Job: close the rear of a robot joint's motor, carry the shaft's rear bearing, and give brake and circuit board something to stand on. 400 a year, two in each arm.

Datum: the motor housing's rear face and the motor's axis. Angles run counterclockwise, seen from the front, where the gear is. The housing is 71.8 mm outside and 57.05 inside, with four M3 threads on a 64.5 mm circle at 45°, 135° and so on. Four long M3 screws on a 62 mm circle, from 15° every 90°, come through from behind and clamp motor to gear.

The bearing's outer ring is 26 × 5 mm and lies from 3 mm in front of the datum to 2 mm behind it. A wave washer behind it needs 1.4 mm. The windings end 2 mm in front of the datum and leave a 43.6 mm opening. The shaft is 17 mm. Its 34 mm flange behind the rotor turns with it, and ends 3.5 mm in front of the datum.

Behind come the brake, on three M2.5 screws on 40 mm, and three M2.5 standoffs with 4 mm studs on 53 mm, all at 90, 210 and 330°. Three 1.4 mm motor leads leave at 180°, about 25 mm out.

The bearing's seat has to run true to the housing, so both diameters are turned on one disc of 6061-T6. A 57.02 mm spigot, 1 mm high, centres the plate and stays 1 mm off the windings.

The bearing needs more length than a thin plate offers. A 31 mm boss reaches 3 mm forward through the windings' opening, 0.5 mm short of the shaft's flange, and the 26 mm bore runs 6.4 mm deep for bearing and washer. A 1.1 mm lip behind holds the washer, and its 21 mm hole clears the shaft.

The plate is 4.5 mm thick, so the standoffs' 4 mm studs find full thread without standing out in front. Eight 3.4 mm holes pass the short and the long M3 screws, and six M2.5 threads serve brake and standoffs. An 8 mm notch, open at the rim, lets the motor leads be laid in sideways instead of threaded through.

The model, in build123d:

```python
"""End plate 20."""

import math
from dataclasses import dataclass
from build123d import *

CLEAR = {2.5: 2.9, 3: 3.4, 5: 5.5, 8: 9}
SLIP = 0.03
BOND = 0.05
LEAD = 0.4  # lead-in chamfer


@dataclass(frozen=True)
class Size:
    name: str
    frame: str  # sizes of one frame share their output pieces and end plate
    flange: float
    body: float
    hub: float
    seal: float
    out_pcd: float
    out_n: int
    shoulder: float
    ring_bore: float  # crossed roller bearing
    ring_od: float
    ring_pitch: float
    spline_od: float  # strain wave set
    spline_w: float
    spline_pcd: float
    teeth_d: float
    cup: float
    boss: float
    boss_t: float
    nose: float
    boss_pcd: float
    boss_n: int  # the set is ordered with this many holes in its flexspline's boss; two of them are reamed for dowels
    boss_screw: int
    tie_screw: int  # holds the circular spline to the gear housing
    long_screw: int  # holds the motor to both
    stator: float  # frameless motor
    stack: float
    overhang: float
    stator_bore: float
    rim: float
    rotor_bore: float
    motor_nm: float
    discs: int  # brake
    brake_nm: float
    brake_screw: int
    rated: int
    peak: int

    mount_pcd = property(lambda s: (s.flange + s.body) / 2)
    cap_pcd = property(lambda s: s.ring_od + 7)
    dowel_at = property(lambda s: polar(s.mount_pcd, [DOWEL_TURN]))
    plate_pcd = property(lambda s: (s.stator + s.body) / 2)
    motor_at = property(lambda s: CUP_AT + s.cup)
    spline_at = property(lambda s: s.motor_at - s.spline_w)
    tie_thread = property(lambda s: s.long_screw + 1 - END_T - s.motor_l - s.spline_w)
    cap_bore = property(lambda s: s.ring_od - 2 * RING_LAND)
    cam_t = property(lambda s: s.spline_w - 2)
    motor_l = property(lambda s: STACK_AT + s.stack + 6)
    brake_at = property(lambda s: s.motor_at + s.motor_l + END_T)
    brake_more = property(lambda s: SECOND_DISC * (s.discs - 1))
    brake_grip = property(lambda s: s.brake_screw - 5)
    rear_at = property(lambda s: s.brake_at + s.brake_more)  # encoders and board are measured from here
    board_at = property(lambda s: s.rear_at + STANDOFF)
    o_ring = property(lambda s: s.spline_pcd - 10)
    winding_room = property(lambda s: s.stator - 2 * s.rim + 1.2)
    brake_seat = property(lambda s: s.motor_l + END_T + s.brake_more + BRAKE_HUB_L + 0.5)  # where the shaft's rear flats end, behind the spline


LARGE = Size("20", "20", flange=84, body=72, hub=50, seal=58, out_pcd=44, out_n=12, shoulder=48, ring_bore=40, ring_od=65, ring_pitch=52,
             spline_od=70, spline_w=7.5, spline_pcd=62, teeth_d=50.8, cup=28.8, boss=32, boss_t=4, nose=16, boss_pcd=26, boss_n=12, boss_screw=16, tie_screw=14, long_screw=55,
             stator=57, stack=20, overhang=4, stator_bore=41, rim=1.8, rotor_bore=31, motor_nm=0.85, discs=2, brake_nm=0.75, brake_screw=20, rated=52, peak=107)
RING_LAND = 4
CUP_AT = 21
MOUNT_N = 8
TIE_N = 12
END_N = 4
LONG_N = 4
DOWEL_TURN = 90 / MOUNT_N  # the module's dowel lies between a cap screw and a mounting screw
JOURNAL = 17
BALL_OD, BALL_W, BALL_BOSS = 26, 5, 31  # 6803
STACK_AT = 10.5
END_T, END_SPIGOT, END_BOSS = 4.5, 1, 3
WAVE_H = 1.4
NOTCH_W, NOTCH_AT = 8, 24  # way of the motor leads through the end plate
BRAKE_PCD = 40
BRAKE_HUB_L = 4
SECOND_DISC = 7
STANDOFF = 18
BOARD_PCD = 53
THIRDS = (90, 210, 330)  # brake screws and standoffs


def polar(diameter, angles):
    return [(diameter / 2 * math.cos(math.radians(a)), diameter / 2 * math.sin(math.radians(a))) for a in angles]


def circle_of(diameter, count, start=None):
    """A bolt circle. Without a start angle it straddles the x axis."""
    return polar(diameter, [(180 / count if start is None else start) + 360 / count * k for k in range(count)])


def chamfered(corners):
    """A section from corners (diameter, z) or (diameter, z, chamfer), as points (radius, z)."""
    points, out = [(c[0] / 2, c[1]) for c in corners], []
    for k, corner in enumerate(corners):
        here = points[k]
        if len(corner) < 3:
            out.append(here)
            continue
        for other in (points[k - 1], points[(k + 1) % len(points)]):
            share = corner[2] / math.dist(here, other)
            out.append((here[0] + (other[0] - here[0]) * share, here[1] + (other[1] - here[1]) * share))
    return out


def turned(corners):
    with BuildPart() as part:
        with BuildSketch(Plane.XZ):
            with BuildLine():
                Polyline(*chamfered(corners), close=True)
            make_face()
        revolve(axis=Axis.Z)
    return part.part


def long_holes(s):
    return circle_of(s.spline_pcd, TIE_N)[::TIE_N // LONG_N]


def end_plate_section(s):
    spigot, outside, floor = s.stator + BOND - SLIP, s.body - 0.2, END_BOSS - BALL_W - WAVE_H
    return [(BALL_OD, END_BOSS, LEAD), (BALL_BOSS, END_BOSS, 0.3), (BALL_BOSS, END_SPIGOT), (spigot, END_SPIGOT, 0.3), (spigot, 0), (outside, 0, 0.2), (outside, -END_T, LEAD),
            (JOURNAL + 4, -END_T), (JOURNAL + 4, floor), (BALL_OD, floor)]


s = LARGE

with BuildPart() as plate:
    add(turned(end_plate_section(s)))
    with Locations(*circle_of(s.plate_pcd, END_N), *long_holes(s)):
        Hole(CLEAR[3] / 2)
    with Locations(*polar(BRAKE_PCD, THIRDS), *polar(BOARD_PCD, THIRDS)):
        Hole(2.5 / 2)
    with BuildSketch():
        with Locations((-NOTCH_AT - s.body / 4, 0)):
            SlotCenterToCenter(s.body / 2, NOTCH_W)
    extrude(amount=END_T, both=True, mode=Mode.SUBTRACT)

result = plate.part
```
